The battery hatch of a small aeroplane is held shut at its rear end by two pairs of disc magnets. This part carries the fixed magnet of each pair on a plywood former.

Datum: the former's face is y = 0, and the plane where the magnets meet is x = 0. The hatch lies on the +x side.

- The magnet is 6 mm in diameter and 3 mm thick. Its centre is at y = 6 and its face at x = 0.
- The former is 3 mm thick. It has a 4.2 mm hole at x = −5, level with the magnet.
- Opening the hatch pulls along x with up to 10 N.
- The same part must serve at the upper and the lower place, where it may be turned over.
- Inside the skin, dry, up to 70 °C. Sixty a year.

The pull acts 6 mm off the former, so the joint sees 10 × 6 = 60 N·mm of tilting. A foot of 10 × 16 mm, 2 mm thick, spreads this over the glue: 60 / (16 × 10² / 6) = 0.225 MPa at its edge. A 4 mm peg, 3 mm long, sets the position while the glue cures and is chamfered to enter the hole.

The magnet sits in a 6.2 mm pocket, 3 mm deep, in a block 5 mm thick. That leaves 2 mm of nylon behind it and 1.4 mm at the thinnest side. The pocket opens towards the hatch, so the two magnets meet face to face with no plastic between them. The pull also draws the magnet out of its pocket, so it is glued in: 10 N on its back of 28 mm² is 0.35 MPa.

The part is symmetrical above and below the magnet, so one shape fits both places. Sixty a year do not justify a mould, and powder-printed PA12 gives peg, foot and pocket in one step.

CAD program (FreeCAD, mm):

```python
"""Magnet lug."""

import FreeCAD as App
import Part
from FreeCAD import Vector

PLY = 3
MAGNET_D = 6
MAGNET_THICK = 3
LUG_REACH, LUG_THICK, LUG_PEG, LUG_PEG_D = 6, 5, 5, 4


def block(x0, x1, y0, y1, z0, z1):
    return Part.makeBox(x1 - x0, y1 - y0, z1 - z0, Vector(x0, y0, z0))


lug = block(-LUG_THICK, 0, 0, LUG_REACH + 4.5, -5, 5)
foot = block(-2 * LUG_THICK, 0, 0, 2, -8, 8)
peg = Part.makeCylinder(LUG_PEG_D / 2, PLY, Vector(-LUG_PEG, 0, 0), Vector(0, -1, 0))
lug = lug.multiFuse([foot, peg]).removeSplitter()

peg_end = [e for e in lug.Edges if abs(e.CenterOfMass.y + PLY) < 0.01]
lug = lug.makeChamfer(0.4, peg_end)

magnet = Part.makeCylinder(
    (MAGNET_D + 0.2) / 2, MAGNET_THICK, Vector(0, LUG_REACH, 0), Vector(-1, 0, 0)
)
result = lug.cut(magnet)
Part.show(result)
```
